A laser shelf rides up and down past a handwheel, carried by two upright brackets on the lift's slide plate; 120 brackets a year. From the lift screw's axis, the plate lies 51 to 63 mm forward, is 142 mm high and has its side edges 60 mm to left and right, against which the brackets stand. The shelf's underside is 236 mm above the plate's middle and begins 47 mm from the axis. The wheel is 100 mm across, on that same axis, and needs 26 mm of free space round it. Cables pass about 150 mm forward, and nothing may reach below the plate. The shelf's load acts about 150 mm from the axis and lies off to one side, so one bracket takes about 210 N down while its partner is pulled up with about 80 N.

The wheel decides where the bracket may begin: 76 mm from the axis, with its inner face 60 mm to the side, means 47 mm forward. From there an upright 40 mm wide rises past the wheel and widens at 45 degrees to a 68 mm top edge, which gives the shelf a longer seat and stays clear of the cables.

Cut from 8 mm 6061-T6 plate, it is loaded edgewise and stiff. The moment at the line of side screws is 210 x (150 - 57) = 20 N·m, about 10 MPa across the upright at a screw hole. Three holes spread over 104 mm pass it to the slide plate.

Eight millimetres also leaves 2 mm of metal each side of the three M4 threads in the top edge. The laser's cut is not square enough to seat a shelf, so stock is left on that edge and it is milled before drilling. The other corners are rounded to 4 mm.

The model, in build123d:

```python
"""Gusset. One to the left and one to the right of the handwheel carry the shelf. x forward from the lift screw's axis, y from the middle of the thickness, z up from the slide plate's middle; stock: what the laser's cut leaves on the top edge for milling, 0 for the finished part."""

from itertools import product as combine
from build123d import *

UP = (0, 0, 1)
BACK = (0, 1, 0)
PITCH = {3: 0.5, 4: 0.7, 5: 0.8, 6: 1, 8: 1.25}
CORE = {3: 2.5, 4: 3.3, 5: 4.2, 6: 5, 8: 6.8}
CLEAR = {3: 3.4, 4: 4.5, 5: 5.5, 6: 6.6, 8: 9}
FRAME_H = 815
TABLE_T = 8
CASTER_H = 102
CASTER_PLATE_T = 15
FRAME_Z = CASTER_H + CASTER_PLATE_T
FRAME_TOP = FRAME_Z + FRAME_H
TABLE_Z = FRAME_TOP + TABLE_T
END_PLATE_T = 10
DECK = 35
COLUMN_Z = TABLE_Z + END_PLATE_T
GUIDE_BLOCK_H = 16
LIFT_DOWN = 85
CARRIAGE_X = DECK + GUIDE_BLOCK_H
CARRIAGE_T = 12
CARRIAGE_H = 142
NUT_Z = COLUMN_Z + CARRIAGE_H / 2 + LIFT_DOWN  # height of the slide plate's middle, drawn LIFT_DOWN above its lowest position
SHELF_Z = 1342
GUSSET_X, GUSSET_LEG, GUSSET_W, GUSSET_T, GUSSET_TIP, GUSSET_BELOW = 47, 40, 68, 8, 16, 64
GUSSET_TOP_SCREWS = (60, 82, 104)
GUSSET_SIDE_SCREWS = (-52, 0, 52)


def at(origin, z=UP, x=None):
    """A place whose z axis points along z."""
    return Location(Plane(origin=origin, x_dir=x, z_dir=z))


def grid(xs, ys, zs=(0,)):
    return list(combine(xs, ys, zs))


def bore(d, depth, points=((0, 0, 0),), out=UP):
    """Holes that start at the points, on a face that looks along out."""
    with Locations(*[at(p, out) for p in points]):
        Cylinder(d / 2, depth, align=(Align.CENTER, Align.CENTER, Align.MAX), mode=Mode.SUBTRACT)


def tapped(m, depth, points, out=UP):
    """Blind threads, drilled three pitches deeper."""
    bore(m, depth, points, out)
    bore(CORE[m], depth + 3 * PITCH[m], points, out)


def outline(plane, *points):
    with BuildSketch(plane) as sketch:
        Polygon(*points, align=None)
    return sketch.sketch


stock = 0

top, leg, tip = SHELF_Z - NUT_Z, GUSSET_X + GUSSET_LEG, GUSSET_X + GUSSET_W
with BuildPart() as gusset:
    extrude(outline(Plane.XZ, (GUSSET_X, top + stock), (GUSSET_X, -GUSSET_BELOW), (leg, -GUSSET_BELOW), (leg, top - GUSSET_TIP - tip + leg), (tip, top - GUSSET_TIP), (tip, top + stock)),
            amount=GUSSET_T / 2, both=True)
    fillet([e for e in gusset.edges().filter_by(Axis.Y) if e.center().Z < top - 1], 4)
    bore(CLEAR[5], GUSSET_T, grid([CARRIAGE_X + CARRIAGE_T / 2], [GUSSET_T / 2], GUSSET_SIDE_SCREWS), BACK)
    tapped(4, 10, grid(GUSSET_TOP_SCREWS, [0], [top]))

result = gusset.part
```
